We need the body by which a 50 µL pipette is gripped and hung on the forefinger. Heights are in mm from its lower rim, offsets from the pipette's axis.

- **Core:** enters from below, Ø18.6, with a Ø19.6 top that ends at 119. Its egg-shaped foot (radius 11.8 in front, 7.8 centred 11 behind) stops upward at 13, under 50 N. A 6 mm wide latch on each flank bears down at 25, with 20 N.
- **Lens:** 7.8 × 21.6, on the core's flank, centred at 51. It must stay readable.
- **Nut:** Ø17, enters from above.
- **Tip-release pusher:** slides behind the core. Its D-shaped stem (radius 7.4 about 11 behind) stops at 85, under 45 N. The blade below has radius 6.2. The button comes down to 105.5.
- **Hook cover:** 20.6 × 12.4, with a Ø3.7 peg 18.8 in front.

The grip may be 40 mm across. It is wiped with 70 % ethanol. Yearly need: 30,000.

The handle must resist ethanol and pass modest loads to the hand, so it is moulded in polypropylene. Its room is drafted 0.5° for a long slide.

- **Foot:** a 0.45 mm step stops it. 50 N over about 82 × 0.45 mm is 1.4 MPa.
- **Latches:** they catch in 8 × 3 mm slots.
- **Core's top:** draft still leaves the room Ø20.7 there, so six ribs reach in to Ø19.5 and crush against the Ø19.6 core.
- **Window:** 6.4 × 20 mm, which hides the lens's edges.
- **Pusher:** its channel narrows at 85 mm from radius 7.6 to about 6.65. The stem lands on this ledge and the blade passes.
- **Hook:** it reaches 22 mm forward. Solid, it would be 8.6 mm thick 5 mm out and sink beside a 2.6 mm wall, so it is cored from above, where the cover hides the hollow.

The grip is 33 mm deep, with thirteen 0.5 mm finger grooves in front.

The model, in build123d:

```python
"""Handle."""

from math import radians, tan
from build123d import *

draft = 0.5
slope = tan(radians(draft))
UP = (Align.CENTER, Align.CENTER, Align.MIN)
handle_z = 129
core_z = 140
front_r, back_r, back_x, wall, skirt = 13, 9, 11, 1.6, 1.15
skin = [(-front_r, 0), (-12, 5), (-9.2, 9.2), (-5, 12), (0, front_r), (5, 12.1), (10, 10.2), (14.4, 8.4), (18.4, 5.1), (back_x + back_r, 0)]
shoulder_h, step_x = 104.5, 11.4
crown = [(13, 120.2), (0, 122.7), (-14, 123.7)]  # arc of the top face
partition_h, partition_t, ledge_h, mouth_d, channel_r = 85, 1.3, 119.5, 17.4, 7.6
seat_ribs, rib_w, rib_l = 6, 1, 7  # crush ribs round the core's top
window_h, window_w, window_l, bevel = 51, 6.4, 20, 40
slot_h, slot_w, slot_l = 26.5, 8, 3
grooves, groove_h, groove_pitch, groove_r, groove_depth, groove_end = 13, 29.7, 6, 1.7, 0.5, -4.6
hook = [((-8, 122), (-8, 108), 8.2), ((-12.5, 123.4), (-12.8, 112), 8.1), ((-18, 124.1), (-17.7, 115.5), 8),
        ((-25, 122.7), (-22.8, 116), 8), ((-31, 118.6), (-28.1, 114.7), 7.8), ((-34.1, 113.5), (-30.8, 111.3), 7.2),
        ((-34.8, 109.5), (-31.8, 108.4), 5.8), ((-33.9, 107.4), (-32.6, 107), 3)]
hook_blend = 3
hook_section = [(1, 0), (0.93, 0.55), (0.72, 0.85), (0, 1), (-0.72, 0.85), (-0.93, 0.55), (-1, 0), (-0.75, -0.68), (0, -1), (0.75, -0.68)]
dome_at, dome_r, cover_t = (-17.6, 0, 105.8), 19.3, 1.6
cover_x, cover_l, cover_w, cover_r = -20.6, 20.6, 12.4, 4.5
peg_d = 3.6
peg_x = -18.8
peg_h = 118.6
hollow_l, hollow_w, hollow_floor_at, hollow_floor_r = 15, 10.6, (-21.5, 0, 104.2), 14
core_top_d = 19.6
foot_t = 2
foot_h = core_z + foot_t - handle_z  # the foot seats on a step in the handle, close to the latches
press = 0.1


def profile(*points):
    """Half section of a round piece, from corners (radius, height) or (radius, height, fillet)."""
    with BuildSketch(Plane.XZ) as section:
        Polygon(*[point[:2] for point in points], align=None)
        for r, z, radius in (point for point in points if len(point) > 2):
            fillet(section.vertices().sort_by_distance((r, z))[0], radius)
    return section.sketch


def egg(inset=0, z=0):
    """Outline of the room in the handle: a round front and a smaller round back."""
    with BuildSketch(Plane.XY.offset(z)) as outline:
        front, back, turn = front_r - inset, back_r - inset, (front_r - back_r) / back_x
        a, b = Vector(turn, (1 - turn**2) ** 0.5), Vector(turn, -((1 - turn**2) ** 0.5))
        centre = Vector(back_x, 0)
        with BuildLine():
            ThreePointArc(a * front, (-front, 0), b * front)
            Line(b * front, centre + b * back)
            ThreePointArc(centre + b * back, (back_x + back, 0), centre + a * back)
            Line(centre + a * back, a * front)
        make_face()
    return outline.sketch


def half_round(radius, flat_x, z):
    """D section of the pusher and of its channel."""
    with BuildSketch(Plane.XY.offset(z)) as section:
        with Locations((back_x, 0)):
            Circle(radius)
        split(bisect_by=Plane.YZ.offset(flat_x))
    return section.sketch


def handle_room():
    """The room for the core, with the step for its foot; higher up a partition divides it from the pusher's channel."""
    with BuildPart() as room:
        extrude(egg(wall), amount=ledge_h, taper=draft)
        extrude(egg(skirt), amount=foot_h, taper=draft)
        with BuildSketch(Plane.XZ):
            x = step_x - partition_t
            Polygon((x + (ledge_h - partition_h) * slope, partition_h), (30, partition_h), (30, ledge_h), (x, ledge_h), align=None)
        extrude(amount=front_r, both=True, mode=Mode.SUBTRACT)
    return room.part


def dome(radius):
    """The ball of which the hook cover is a part."""
    with BuildPart() as ball:
        with Locations(dome_at):
            Sphere(radius, rotation=(90, 0, -90))
    return ball.part


with BuildPart() as recess:  # seat of the cover, and the hollow that cores out the hook
    with BuildSketch(Plane.XY.offset(dome_at[2] + 5)):
        with Locations((cover_x, 0)):
            RectangleRounded(cover_l + 0.3, cover_w + 0.3, cover_r + 0.15)
    extrude(amount=20)
    add(dome(dome_r - cover_t), mode=Mode.SUBTRACT)
    with BuildSketch(Plane.XY.offset(peg_h + 7)):
        with Locations((peg_x, 0)):
            RectangleRounded(hollow_l, hollow_w, cover_r - 1)
            Circle(peg_d / 2 + 1.1, mode=Mode.SUBTRACT)
    extrude(amount=-12, taper=1)
    with Locations(hollow_floor_at):
        Cylinder(hollow_floor_r, 2 * cover_w, rotation=(90, 0, 0), mode=Mode.SUBTRACT)
    fillet(recess.faces().filter_by(GeomType.SPHERE).sort_by(SortBy.AREA)[-1].inner_wires()[0].edges(), 0.3)
    with Locations((peg_x, 0, peg_h - 0.4)):
        Cylinder(peg_d / 2, 8, align=UP)
with BuildPart() as groove:
    Torus(front_r + groove_r - groove_depth, groove_r)
    split(bisect_by=Plane.YZ.offset(groove_end), keep=Keep.BOTTOM)
with BuildPart() as rib:
    crest = (core_top_d - press) / 2
    with BuildSketch(Plane.XZ):
        Polygon((crest, 0.5), (crest, -rib_l), (front_r - 1, -rib_l - 5), (front_r - 1, 0.5), align=None)
    extrude(amount=rib_w / 2, both=True)
with BuildPart() as handle:
    with BuildSketch():
        with BuildLine():
            Spline(*skin[::-1], *[(x, -y) for x, y in skin if y], periodic=True)
        make_face()
    extrude(amount=ledge_h + 10, dir=(0, 0, 1))
    with BuildSketch(Plane.XZ):  # crowned top, and the step for the ejector button
        with BuildLine():
            ThreePointArc(*crown)
            Polyline(crown[-1], (crown[-1][0], 140), (crown[0][0], 140), crown[0])
        make_face()
        Polygon((step_x, shoulder_h), (30, shoulder_h), (30, shoulder_h + 30), (step_x - 30 * slope, shoulder_h + 30), align=None)
    extrude(amount=20, both=True, mode=Mode.SUBTRACT)
    fillet([e for e in handle.edges() if e.center().Z > shoulder_h + 1], 1.8)
    fillet(handle.edges().group_by(Axis.Z)[0], 0.6)
    for back, under, half in hook:
        back, under = Vector(back[0], 0, back[1]), Vector(under[0], 0, under[1])
        with BuildSketch(Plane((back + under) / 2, x_dir=(0, 1, 0), z_dir=Vector(0, 1, 0).cross(back - under))):
            with BuildLine():
                Spline([(u * half, v * (back - under).length / 2) for u, v in hook_section], periodic=True)
            make_face()
    loft()
    fillet([e for e in handle.edges() if all(-front_r - 0.5 < (e @ t).X < groove_end and (e @ t).Z > shoulder_h for t in (0, 0.5, 1))], hook_blend)
    add(recess.part, mode=Mode.SUBTRACT)
    # Room for the core and channel for the pusher
    with Locations((0, 0, ledge_h)), PolarLocations(0, seat_ribs, start_angle=180 / seat_ribs):
        ribs = add(rib.part, mode=Mode.PRIVATE)
    add(handle_room() - ribs, mode=Mode.SUBTRACT)
    revolve(profile((0, ledge_h), (mouth_d / 2, ledge_h), (mouth_d / 2 + 10 * slope, ledge_h + 10), (0, ledge_h + 10)), mode=Mode.SUBTRACT)
    guide_l = shoulder_h - partition_h
    extrude(half_round(channel_r + guide_l * slope, step_x, shoulder_h), amount=-guide_l, taper=draft, mode=Mode.SUBTRACT)
    for depth in (0, 2):  # volume window, bevelled
        with BuildSketch(Plane.XZ.offset(front_r + 0.1 - depth)):
            with Locations((0, window_h)):
                flare = 3 - 2 * depth * tan(radians(bevel))
                RectangleRounded(window_w + flare, window_l + flare, 0.6)
    loft(mode=Mode.SUBTRACT)
    with BuildSketch(Plane.XZ):
        with Locations((0, window_h)):
            RectangleRounded(window_w, window_l, 0.4)
    extrude(amount=front_r, mode=Mode.SUBTRACT)
    with BuildSketch(Plane.XZ):  # latch slots
        with Locations((0, slot_h)):
            RectangleRounded(slot_w, slot_l, 0.8)
    extrude(amount=front_r + 1, both=True, mode=Mode.SUBTRACT)
    with Locations(*[(0, 0, groove_h + i * groove_pitch) for i in range(grooves)]):
        add(groove.part, mode=Mode.SUBTRACT)

result = handle.part
```
